A small indoor robot's chassis carries 2.3 N on two 36x4 wheels and a caster, at up to 50 °C; 50 are needed yearly. In mm from the floor under its middle (x left, y tailward) it holds two gearboxes 13.8 thick at x ±7.7, y -30 to 2, z 8 to 28 (heel lugs z 5.6 to 30.4; behind, necks z 9 to 27 to y 7, then motors 12 thick, z 10.25 to 25.75, to y 24.5), with shafts at y -18, set screws at x ±18.2 in 12 mm collars, and wheel faces at x ±24.5; their bridges on M2 at x ±17.3, y -26.5 and -8.5, z 26; a 19.1x12.1 caster at y 38, top z 10.1, screws 13.5 apart; a tail-facing 24x19 USB-C charger at y 37, z 17.1, holes ±9.5, ±7, charge lamp at (-7,39.5,18.7); and a 6.8x12.7x6.6 switch at (-18.8,27,13), knob 3.2 long, its keeper screwed at (-19.9,17.6,16.5). A battery tray sits at z 31.8 on M2 at (±6.5,-40.2) and (±15.2,36.1); its rails, open to the tail, hold a boost module 15.2 square and 1.2 thick at y 37, z 32.6. A 98x49 cover, corners R12, sits at z 30.7 on M2 at (±19,±40).

Nearly everything here is held from below, so I make one tub with posts rising from its floor and print it upright in PETG, which stands 50 °C. No mould pays at 50 a year. The floor is 1.8 mm thick and 3 mm off the ground; the walls are 2 mm.

The gearboxes rest on two cross ribs directly under their bridges, so the clamping force goes straight down. A 1.2 mm rib between them and posts outside leave 0.2 mm a side. Stops at nose and heel fix them lengthwise.

The caster's pocket opens downward. The switch's pocket opens inboard, because the knob must first pass the wall and then slide out through its window.

The cover's bosses land on bosses at z 30.7, while the wall ends at 30.5. The screws therefore pull on solid seats and the seam stays even. Short lips, 1.2 mm thick, locate the cover. Slots in the floor let a key reach the wheels' set screws.

The model, in CadQuery:

```python
"""Lower shell. The chassis: motor cradle, caster and switch pockets, and posts for all that is screwed in."""

import math
import cadquery as cq

PLAY, CLOSE_PLAY = 0.2, 0.1
LEAD_IN = 0.3
CHASSIS_LAYER = 0.25
SCREW_D = 2
SCREW_L = 8
PILOT_D, CLEAR_D, HEAD_ROOM_D, POST_D = 1.7, 2.3, 4.6, 5
TIP_ROOM = 0.8
LENGTH, WIDTH, CORNER_R, EDGE_R = 98, 49, 12, 0.9
WALL, FLOOR = 2, 1.8
BELLY_Z = 3
LOWER_TOP_Z = 30.5
UPPER_FOOT_Z = 30.7
FLOOR_Z = BELLY_Z + FLOOR
SIDE_X, END_Y = WIDTH / 2, LENGTH / 2
INNER_X, INNER_Y = SIDE_X - WALL, END_Y - WALL
CASE_X, CASE_Y = 19, 40
CASE_SCREWS = [(sx * CASE_X, sy * CASE_Y) for sx in (-1, 1) for sy in (-1, 1)]
LOWER_BOSS_D, UPPER_BOSS_D, CASE_SEAT_Z = 7, 5.4, 27.8
BOSS_ROOM_D = UPPER_BOSS_D + 1  # kept free for the cover's bosses to come down
LIP_T, LIP_TOP_Z, LIP_ROOT_Z = 1.2, 32.5, 27.5
CORNER_LIP_X, CORNER_LIP_Y, SIDE_LIP_Y = (12.5, 18), 43.3, (0, 9)
SLOT_W, SLOT_H, SLOT_R = 9, 5, 0.6
USB_PORT_W, USB_PORT_H, USB_PORT_R = 13.6, 7.6, 2  # passes a USB Type-C overmould, 12.35 x 6.5
LAMP_HOLE_D, LAMP_HOLE_AT = 2.5, (-9.6, 22.8)  # x, z: sight hole to the charge lamp
AXLE_Y = -18
WHEEL_D = 36
TREAD = 4
ARCH_GAP = 0.8
AXLE_Z = WHEEL_D / 2
ARCH_X = SIDE_X - TREAD - ARCH_GAP
COLLAR_D = 12
COLLAR_ROOM = 0.5
SET_SCREW_AT = 3
KEY_HOLE_W = 3.2
MOTOR_X = 7.7
GEARBOX_T = 13.8
GEARBOX_H = 20
NOSE = -12
GEARBOX_END = 20
SHAFT_SHOULDER = 0.6
GEARBOX_X = MOTOR_X + GEARBOX_T / 2
HUB_X = GEARBOX_X + SHAFT_SHOULDER
CRADLE_Z = AXLE_Z - GEARBOX_H / 2
RIB_T, NOSE_STOP_Z, HEEL_STOP_Z = 1.6, 14, 8.75
CLAMP_YS, CLAMP_SCREW_X, CLAMP_FOOT_Z = (-26.5, -8.5), 17.3, 26
CLAMP_EAR_T = 3
CLAMP_SCREWS = [(sx * CLAMP_SCREW_X, y) for y in CLAMP_YS for sx in (-1, 1)]
CASTER_Y = 38
CASTER_L = 19.1
CASTER_W = 12.1
CASTER_TOP_Z = 10.1
CASTER_PITCH, CASTER_FLANGE, CASTER_WALL, CASTER_BOSS_Z = 13.5, 2, 2.5, 16.5
CASTER_SEAT_Z = CASTER_TOP_Z + 0.05  # so that the ceiling prints on the next whole layer
CASTER_SCREWS = [(sx * CASTER_PITCH / 2, CASTER_Y) for sx in (-1, 1)]
SWITCH_AT = cq.Vector(-18.8, 27, 13)
SWITCH_D, SWITCH_L, SWITCH_H = 6.8, 12.7, 6.6
KNOB_OUT = 3.2
SWITCH_FACE_X, SWITCH_BACK_X, SWITCH_FOOT_Z = SWITCH_AT.x - SWITCH_D / 2, SWITCH_AT.x + SWITCH_D / 2, SWITCH_AT.z - SWITCH_H / 2
KNOB_PROUD = KNOB_OUT - SWITCH_FACE_X - SIDE_X
SWITCH_SLIDE = KNOB_PROUD + WALL + PLAY  # the switch goes down so far inboard, and then out with its knob through the window
KEEPER_SCREW = (-19.9, 17.6)
KEEPER_T = 2
KEEPER_INNER_X = -14
LEG_YS, LEG_SUNK = (23, 33), 3  # the keeper's leg behind the switch
KEEPER_Z = SWITCH_AT.z + SWITCH_H / 2 + PLAY
TAIL_Y, MODULE_T, THIN_MODULE_T = 37, 1.6, 1.2
CHARGER_Z = 17.1
CHARGER_HOLE_X, CHARGER_HOLE_Y, CHARGER_HOLE_D = 9.5, 7, 2.5
CHARGER_SCREWS = [(sx * CHARGER_HOLE_X, TAIL_Y + CHARGER_HOLE_Y) for sx in (-1, 1)]
CHARGER_PEGS = [(sx * CHARGER_HOLE_X, TAIL_Y - CHARGER_HOLE_Y) for sx in (-1, 1)]
USB_H = 3.26
BOOST_W = 15.2
BOOST_Z = 32.6
BOOST_STOP_X, BOOST_STOP_W = -3.5, 5
CELL_Z = 34
FOAM_T = 1
TRAY_T = 1.2
TRAY_Z = CELL_Z - FOAM_T - TRAY_T
NOSE_SCREWS = [(sx * 6.5, -40.2) for sx in (-1, 1)]
EAR_X, EAR_Y = 15.2, 36.1
EAR_SCREWS = [(sx * EAR_X, EAR_Y) for sx in (-1, 1)]
TRAY_REST_X, TRAY_REST_Y = 16, 14


def level(z):
    return cq.Workplane("XY", origin=(0, 0, z))


def between(x0, x1, y0, y1, z0, z1):
    """A block between these limits."""
    return (
        level(z0)
        .center((x0 + x1) / 2, (y0 + y1) / 2)
        .rect(abs(x1 - x0), abs(y1 - y0))
        .extrude(z1 - z0)
    )


def plan(inset, z0, z1, taper=0):
    """The shell's outline, so far inside its skin, as a solid between two heights."""
    outline = (
        cq.Sketch()
        .rect(WIDTH - 2 * inset, LENGTH - 2 * inset)
        .vertices()
        .fillet(CORNER_R - inset)
    )
    return level(z0).placeSketch(outline).extrude(z1 - z0, taper=taper)


def rods(points, d, z0, z1):
    """Upright cylinders at these points."""
    return level(z0).pushPoints(points).circle(d / 2).extrude(z1 - z0)


def axle_discs(r, x0, x1):
    """Cylinders round the axle, one on each side."""
    disc = cq.Workplane("YZ", origin=(x0, AXLE_Y, AXLE_Z)).circle(r).extrude(x1 - x0)
    return disc.mirror("YZ", union=True)


def case_bosses(d, z0, z1):
    """Bosses round the case screws that run out into the corners."""
    screw = cq.Vector(CASE_X, CASE_Y, 0)
    outward = (screw - cq.Vector(SIDE_X - CORNER_R, END_Y - CORNER_R, 0)).normalized()
    middle = screw + outward * WALL
    boss = (
        level(z0)
        .center(middle.x, middle.y)
        .slot2D(2 * WALL + d, d, math.degrees(math.atan2(outward.y, outward.x)))
        .extrude(z1 - z0)
    )
    bosses = boss.mirror("YZ", union=True).mirror("XZ", union=True)
    return bosses.intersect(plan(WALL / 2, z0, z1))


def caster_slot(z0, z1):
    return (
        level(z0)
        .center(0, CASTER_Y)
        .slot2D(CASTER_L + 2 * PLAY, CASTER_W + 2 * PLAY)
        .extrude(z1 - z0)
    )


def pilots(body, points, z, depth):
    """Pilot holes with a lead-in, for screws that enter at height z."""
    return (
        body.copyWorkplane(level(z))
        .pushPoints(points)
        .cskHole(PILOT_D, PILOT_D + 2 * LEAD_IN, 90, depth)
    )


def pilot_depth(clamped, screw_l=SCREW_L):
    return screw_l - clamped + TIP_ROOM


entry_x, leg_x = SWITCH_BACK_X + SWITCH_SLIDE + PLAY, SWITCH_BACK_X + CLOSE_PLAY
pocket_y0, pocket_y1 = SWITCH_AT.y - SWITCH_L / 2 - PLAY, SWITCH_AT.y + SWITCH_L / 2 + PLAY
nose_y, heel_y = AXLE_Y + NOSE - PLAY, AXLE_Y + GEARBOX_END + PLAY

shell = plan(0, BELLY_Z, LOWER_TOP_Z).faces("<Z").edges().fillet(EDGE_R)
shell = shell.cut(plan(WALL, FLOOR_Z, FLOOR_Z + LOWER_TOP_Z))

# Lips that locate the upper shell, on sloping roots
lip_zones = between(-SIDE_X, SIDE_X, *SIDE_LIP_Y, LIP_ROOT_Z, LIP_TOP_Z)
for sx in (-1, 1):
    for sy in (-1, 1):
        lip_zones = lip_zones.union(
            between(sx * CORNER_LIP_X[0], sx * CORNER_LIP_X[1], sy * CORNER_LIP_Y, sy * END_Y, LIP_ROOT_Z, LIP_TOP_Z)
        )
root_taper = math.degrees(math.atan((PLAY + LIP_T) / WALL))
lips = (
    plan(WALL / 2, LIP_ROOT_Z, LOWER_TOP_Z)
    .union(plan(WALL + PLAY, LOWER_TOP_Z, LIP_TOP_Z).faces(">Z").edges().chamfer(LEAD_IN))
    .cut(plan(WALL, LIP_ROOT_Z, LIP_ROOT_Z + WALL, taper=root_taper))
    .cut(plan(WALL + PLAY + LIP_T, LIP_ROOT_Z, LIP_ROOT_Z + LIP_TOP_Z))
    .intersect(lip_zones)
)
shell = shell.union(lips)

# A finger on the tail wall keeps the boost module in its rails
stop_y, stop_z = TAIL_Y + BOOST_W / 2 + 2 * PLAY, BOOST_Z + THIN_MODULE_T + LEAD_IN
shell = shell.union(
    cq.Workplane("YZ", origin=(BOOST_STOP_X, 0, 0))
    .polyline([(INNER_Y, LIP_ROOT_Z), (INNER_Y, stop_z), (stop_y + LEAD_IN, stop_z), (stop_y, stop_z - LEAD_IN), (stop_y, LOWER_TOP_Z)])
    .close()
    .extrude(BOOST_STOP_W / 2, both=True)
)

# Motor cradle: beds, a heel stop, a nose stop braced to the tray's posts, clamp posts and centre rib
for y in CLAMP_YS:
    shell = shell.union(between(-ARCH_X, ARCH_X, y - POST_D / 2, y + POST_D / 2, FLOOR_Z, CRADLE_Z))
shell = shell.union(between(-GEARBOX_X, GEARBOX_X, heel_y, heel_y + POST_D, FLOOR_Z, HEEL_STOP_Z))
shell = shell.union(
    between(-GEARBOX_X, GEARBOX_X, nose_y - RIB_T, nose_y, FLOOR_Z, NOSE_STOP_Z)
    .edges(">Y and >Z")
    .chamfer(LEAD_IN)
)
for x, y in NOSE_SCREWS:
    shell = shell.union(between(x - RIB_T / 2, x + RIB_T / 2, y, nose_y - RIB_T, FLOOR_Z, NOSE_STOP_Z))
gap = MOTOR_X - GEARBOX_T / 2 - PLAY
shell = shell.union(
    between(-gap, gap, nose_y - RIB_T, heel_y + POST_D, FLOOR_Z, CLAMP_FOOT_Z)
    .faces(">Z")
    .edges()
    .chamfer(LEAD_IN)
)
for y in CLAMP_YS:
    post = (
        between(GEARBOX_X + PLAY, ARCH_X, y - POST_D / 2, y + POST_D / 2, FLOOR_Z, CLAMP_FOOT_Z)
        .edges("<X and >Z")
        .chamfer(LEAD_IN)
    )
    shell = shell.union(post).union(post.mirror("YZ"))
shell = shell.cut(axle_discs(COLLAR_D / 2 + COLLAR_ROOM, GEARBOX_X, ARCH_X))  # room for the hubs' collars

# Caster pocket, open below
half = CASTER_L / 2 + PLAY + CASTER_WALL
shell = shell.union(
    between(-half, half, CASTER_Y - CASTER_W / 2 - PLAY - CASTER_WALL, INNER_Y, FLOOR_Z, CASTER_TOP_Z + FLOOR)
)
shell = shell.union(rods(CASTER_SCREWS, POST_D, FLOOR_Z, CASTER_BOSS_Z))

# Charger posts, two with a locating peg
shell = shell.union(rods(CHARGER_SCREWS + CHARGER_PEGS, POST_D, FLOOR_Z, CHARGER_Z))
for x, y in CHARGER_SCREWS:
    shell = shell.union(between(x - RIB_T / 2, x + RIB_T / 2, y, INNER_Y, FLOOR_Z, CHARGER_Z))
shell = shell.union(rods(CHARGER_PEGS, CHARGER_HOLE_D - 2 * PLAY, CHARGER_Z, CHARGER_Z + MODULE_T))
shell = shell.cut(caster_slot(BELLY_Z, CASTER_SEAT_Z))
shell = shell.newObject(shell.faces("<Z").val().innerWires()[0].Edges()).chamfer(LEAD_IN)

# Switch pocket, open inboard, with lead-ins and a slot in its floor for the keeper's leg
shell = shell.union(
    between(-INNER_X, KEEPER_INNER_X, TRAY_REST_Y + RIB_T / 2, pocket_y1 + RIB_T, FLOOR_Z, KEEPER_Z)
)
shell = shell.union(
    between(KEEPER_INNER_X, leg_x + KEEPER_T + WALL, pocket_y0, pocket_y1 + RIB_T, FLOOR_Z, SWITCH_FOOT_Z)
)
shell = shell.cut(between(-INNER_X, entry_x, pocket_y0, pocket_y1, SWITCH_FOOT_Z, KEEPER_Z))
shell = shell.cut(
    cq.Workplane("YZ", origin=(-INNER_X, 0, 0))
    .polyline([
        (pocket_y0 - 2 * LEAD_IN, KEEPER_Z),
        (pocket_y0, KEEPER_Z - 2 * LEAD_IN),
        (pocket_y1, KEEPER_Z - 2 * LEAD_IN),
        (pocket_y1 + 2 * LEAD_IN, KEEPER_Z),
    ])
    .close()
    .extrude(KEEPER_INNER_X + INNER_X)
)
shell = shell.cut(
    between(
        SWITCH_BACK_X - CLOSE_PLAY, leg_x + KEEPER_T + CLOSE_PLAY,
        LEG_YS[0] - PLAY, LEG_YS[1] + PLAY,
        SWITCH_FOOT_Z - LEG_SUNK - 2 * PLAY, SWITCH_FOOT_Z,
    )
)

# Case bosses, and the tray's four posts and two rests
shell = shell.union(case_bosses(LOWER_BOSS_D, FLOOR_Z, UPPER_FOOT_Z))
shell = shell.union(rods(NOSE_SCREWS + EAR_SCREWS, POST_D, FLOOR_Z, TRAY_Z))
for sx in (-1, 1):
    shell = shell.union(
        between(sx * TRAY_REST_X, sx * INNER_X, TRAY_REST_Y - RIB_T / 2, TRAY_REST_Y + RIB_T / 2, FLOOR_Z, TRAY_Z)
    )
for x, y in NOSE_SCREWS:
    shell = shell.union(between(x - RIB_T / 2, x + RIB_T / 2, y, -INNER_Y, FLOOR_Z, TRAY_Z))
shell = shell.cut(rods(CASE_SCREWS, BOSS_ROOM_D, UPPER_FOOT_Z, UPPER_FOOT_Z + WALL))
rim_top_z = LOWER_TOP_Z + 2 * WALL
shell = shell.cut(plan(0, LOWER_TOP_Z, rim_top_z).cut(plan(WALL + PLAY, LOWER_TOP_Z, rim_top_z)))

# Openings: switch window, wheel arches, USB port and the charge lamp's sight hole, key ways to the set screws
shell = shell.cut(
    cq.Workplane("YZ", origin=(-SIDE_X, SWITCH_AT.y, SWITCH_AT.z))
    .rect(SLOT_W, SLOT_H)
    .extrude(WALL)
    .edges("|X")
    .fillet(SLOT_R)
)
shell = shell.cut(axle_discs(WHEEL_D / 2 + ARCH_GAP, ARCH_X, ARCH_X + 2 * TREAD))
shell = shell.cut(
    cq.Workplane("XZ", origin=(0, END_Y, CHARGER_Z + MODULE_T + USB_H / 2))
    .rect(USB_PORT_W, USB_PORT_H)
    .extrude(WALL)
    .edges("|Y")
    .fillet(USB_PORT_R)
)
shell = shell.cut(
    cq.Workplane("XZ", origin=(0, END_Y, 0)).center(*LAMP_HOLE_AT).circle(LAMP_HOLE_D / 2).extrude(WALL)
)
shell = shell.cut(
    level(BELLY_Z)
    .pushPoints([(sx * (HUB_X + SET_SCREW_AT + KEY_HOLE_W / 2), AXLE_Y) for sx in (-1, 1)])
    .slot2D(2 * KEY_HOLE_W, KEY_HOLE_W)
    .extrude(FLOOR)
)

# Screw holes; where one leaves a ceiling, a slot and then a square let the printer bridge round it
shell = shell.cut(rods(CASE_SCREWS, HEAD_ROOM_D, BELLY_Z, CASE_SEAT_Z + CHASSIS_LAYER))
shell = shell.cut(rods(CASE_SCREWS, CLEAR_D, BELLY_Z, UPPER_FOOT_Z))
shell = shell.union(
    level(CASE_SEAT_Z)
    .pushPoints([(x, y + side * (CLEAR_D + PLAY + LIP_T) / 2) for x, y in CASE_SCREWS for side in (-1, 1)])
    .rect(HEAD_ROOM_D, LIP_T)
    .extrude(CHASSIS_LAYER)
)
shell = shell.cut(
    level(CASE_SEAT_Z).pushPoints(CASE_SCREWS).rect(CLEAR_D + PLAY, CLEAR_D + PLAY).extrude(2 * CHASSIS_LAYER)
)
shell = shell.cut(
    level(CASTER_SEAT_Z)
    .pushPoints(CASTER_SCREWS)
    .rect(SCREW_D, CASTER_L)
    .extrude(CHASSIS_LAYER)
    .intersect(caster_slot(CASTER_SEAT_Z, CASTER_SEAT_Z + CHASSIS_LAYER))
)
shell = shell.cut(level(CASTER_SEAT_Z).pushPoints(CASTER_SCREWS).rect(SCREW_D, SCREW_D).extrude(2 * CHASSIS_LAYER))
shell = shell.cut(rods(CASTER_SCREWS, PILOT_D, CASTER_SEAT_Z, CASTER_SEAT_Z + pilot_depth(CASTER_FLANGE)))
shell = pilots(shell, CLAMP_SCREWS, CLAMP_FOOT_Z, pilot_depth(CLAMP_EAR_T))
shell = pilots(shell, NOSE_SCREWS + EAR_SCREWS, TRAY_Z, pilot_depth(TRAY_T))
shell = pilots(shell, CHARGER_SCREWS, CHARGER_Z, pilot_depth(MODULE_T))
shell = pilots(shell, [KEEPER_SCREW], KEEPER_Z, pilot_depth(KEEPER_T))

result = shell
```
